An operator guides a lifting arm by a tube handle. Beside the right hand sits a small control box; this part is its shell, with two push-buttons for "load" and "empty" on top.

- Ends: two aluminium end plates, 70 mm wide and 50 mm deep, facing each other 123 mm apart.
- Below: a cover, screwed to the end plates, must come off for service.
- Button valves: neck M16 × 1.5 and 14 mm long; hexagon body 20 mm across flats and 23 mm deep; nut 24 mm across flats and 8 mm thick. Fittings stand out 7 mm on two opposite sides.
- A stop valve of the same size sits inside the far end plate at mid-depth.
- Four 3 mm air tubes enter at the near end.
- Knocks and oily gloves; 150 a year.

A channel gives the top and both sides in one piece and leaves the bottom open for the valves and their tubes. Standard 70 × 50 × 4 mm channel in 6063-T6 matches the end plates. It is sawn to 123 mm, drilled and welded to the ends.

The 4 mm top is stiff enough for knocks and still leaves 10 mm of the valve's neck for its 8 mm nut. Inside, the width is 62 mm; a valve with its fittings takes 34, so tubes can pass on both sides. Below the valve bodies 23 mm of depth stays free.

The two holes are 16.5 mm, at 30 and 70 mm from the near end. The 40 mm pitch keeps the nuts 12 mm apart at their corners, so a gloved thumb can find one button. The second valve ends about 18 mm short of the stop valve's body, which leaves room for that valve's fittings.

CAD program (FreeCAD, mm):

```python
"""Shell of the load box, drawn upside down: its top lies on z = 0 and its open side faces +Z.
x = 0 is the near end, where the tubes enter."""

import FreeCAD as App
import Part
from FreeCAD import Vector

PANEL_PLAY = 0.5
BOX_W = 70
BOX_H = 50
BOX_WALL = 4
BOX_END_T = 12
BOX_FAR = 110
BOX_NEAR = 245
VALVE_THREAD = 16
BUTTONS_AT = (30, 70)
BOX_L = BOX_NEAR - BOX_FAR - BOX_END_T


def through(shape, places, d):
    holes = [Part.makeCylinder(d / 2, BOX_H + 2, Vector(x, y, -1)) for x, y in places]
    return shape.cut(holes)


valves = BUTTONS_AT

shell = Part.makeBox(BOX_L, BOX_W, BOX_H, Vector(0, -BOX_W / 2, 0))
inner_w = BOX_W - 2 * BOX_WALL
shell = shell.cut(Part.makeBox(BOX_L + 2, inner_w, BOX_H, Vector(-1, -inner_w / 2, BOX_WALL)))
shell = through(shell, [(x, 0) for x in valves], VALVE_THREAD + PANEL_PLAY)

result = shell
Part.show(result)
```
